In a robot arm's largest joints, a frameless motor sits behind a hollow reducer. This part joins them. Distances run to the rear from the reducer's flange seat.

- Reducer: body 175 in diameter, 48 deep; flange 214, with twelve M8 screws on 197 that go on into the arm's casting.
- Casting: its face is at 5, its bore 182, widening to 186 behind.
- Stator: 150 in diameter, its core from 62 to 87, its windings 7.5 longer at both ends. Torque 9 N m.
- Rear rotor bearing: 42 × 7. The reducer locates the rotor, so the outer ring must slide. A washer 1.5 high presses it forward from the brake.
- Brake: face at 108, three M4 screws on 70, 8 N m.
- Circuit board: three M3 posts on 96.
- Motor leads pass to the rear at radius 62.
- Arm cables: a bundle 10 thick passes outside the motor's rear end at radius 86, and leaves through the casting's side at 92.
- 200 a year.

Everything here must be concentric, so the part is a cup turned from 6061 bar and then drilled in a jig. At 200 a year that needs no pattern or mould, and aluminium leads the motor's heat to the casting.

A 5 mm flange is clamped between reducer and casting by the reducer's own screws. Behind it, the 181.9 mm outside centres the cup in the casting's bore. Inside, a 175 mm bore takes the reducer and a 150 mm seat the bonded stator, which rests on a shoulder at 87. The wall round the stator is 4 mm: behind 54 the outside narrows to 158 mm, which clears the arm's cables by 2 mm. The glue carries only 9 N m / 0.075 m = 120 N.

The floor is 10 mm thick, enough for the brake's and posts' threads. The bearing's seat opens to the rear and is 9 mm deep: 1.5 for the washer, 7 for the bearing and 0.5 clear, so the ring never touches the end. An 8 mm hole lets the leads through.

The part in FreeCAD (millimetres):

```python
"""Motor housing 50. The reducer's flange seat is at z = 0, and the rear lies toward -z."""

import FreeCAD as App
import Part
from FreeCAD import Vector

CLEAR = {3: 3.4, 4: 4.5, 5: 5.5, 6: 6.6, 8: 9, 10: 11}  # ISO 273, medium
SLIP, EASY = 0.04, 0.12  # play in diameter: SLIP is added to the bearing's seat, EASY is taken off the cup's outside
LEAD_IN = 0.5


class WIDE_END:
    bearing = 42
    brake_pcd, brake_screw = 70, 4
    post_pcd = 96
    lead_hole = 8


BEARING_W = 7
MOTOR_FLOOR = 10
BEARING_FLOAT = 0.5  # the rear bearing stands clear of its seat's end, on a wave washer: the reducer alone locates the rotor


class WAVE_WASHER:
    room = 1.5


class LARGE:
    flange, pcd, screw = 214, 197, 8
    body, depth, input = 175, 48, -57
    stator, stack, rim = 150, 25, 3
    floor, lip, cup = -98, 5, 182
    end = WIDE_END
    lead_r = 62


FLANGE_SCREWS = 12
FLIP = App.Rotation(Vector(1, 0, 0), 180)


def turn(angle):
    return App.Placement(Vector(0, 0, 0), App.Rotation(Vector(0, 0, 1), angle))


def shift(x):
    return App.Placement(Vector(x, 0, 0), App.Rotation())


def ring(d, count):
    """Places on a bolt circle, which straddle the x axis."""
    start = 180 / count
    return [turn(start + 360 * k / count) * shift(d / 2) for k in range(count)]


def half_section(*corners):
    """The face of a round piece, from corners (diameter, z) or (diameter, z, chamfer)."""
    points = [Vector(c[0] / 2, 0, c[1]) for c in corners]
    outline = []
    for k, (corner, p) in enumerate(zip(corners, points)):
        sides = (points[k - 1], points[(k + 1) % len(points)])
        outline += [p + (q - p).normalize() * corner[2] for q in sides] if len(corner) > 2 else [p]
    return Part.Face(Part.makePolygon(outline + outline[:1]))


def bore(shape, places, d, depth):
    """A hole downward from each place. Tapped holes have the thread's major diameter."""
    hole = Part.makeCylinder(d / 2, depth, Vector(0, 0, -depth))
    return shape.cut([hole.transformed(p.toMatrix()) for p in places])


def rear_face(j):
    return j.floor - MOTOR_FLOOR


def bearing_front(j):
    return rear_face(j) + WAVE_WASHER.room + BEARING_W


def stack_z(j):
    return j.input - 5 - j.stack


def motor_back(j):
    """The motor housing's rear face, with z pointing to the rear."""
    return App.Placement(Vector(0, 0, rear_face(j)), FLIP)


LEAD_ANGLE = 120
j = LARGE

e, waist, seat, room = j.end, -j.depth - 1, j.stator + 8, j.stator - 2 * j.rim
section = half_section(
    (j.body, 0, LEAD_IN),
    (j.flange, 0),
    (j.flange, -j.lip),
    (j.cup - EASY, -j.lip),
    (j.cup - EASY, waist - 5),
    (seat, waist - 5),
    (seat, rear_face(j), 1),
    (e.bearing + SLIP, rear_face(j), LEAD_IN),
    (e.bearing + SLIP, bearing_front(j) + BEARING_FLOAT),
    (e.bearing - 4, bearing_front(j) + BEARING_FLOAT),
    (e.bearing - 4, j.floor),
    (room, j.floor),
    (room, stack_z(j)),
    (j.stator, stack_z(j)),
    (j.stator, waist, LEAD_IN),
    (j.body, waist),
)
housing = section.revolve(Vector(0, 0, 0), Vector(0, 0, 1), 360)
housing = bore(housing, ring(j.pcd, FLANGE_SCREWS), CLEAR[j.screw], j.lip)
housing = bore(housing, [motor_back(j) * p for p in ring(e.brake_pcd, 3)], e.brake_screw, MOTOR_FLOOR)
housing = bore(housing, [motor_back(j) * p for p in ring(e.post_pcd, 3)], 3, MOTOR_FLOOR - 1.5)
housing = bore(housing, [motor_back(j) * turn(LEAD_ANGLE) * shift(j.lead_r)], e.lead_hole, MOTOR_FLOOR)

result = housing
Part.show(result)
```
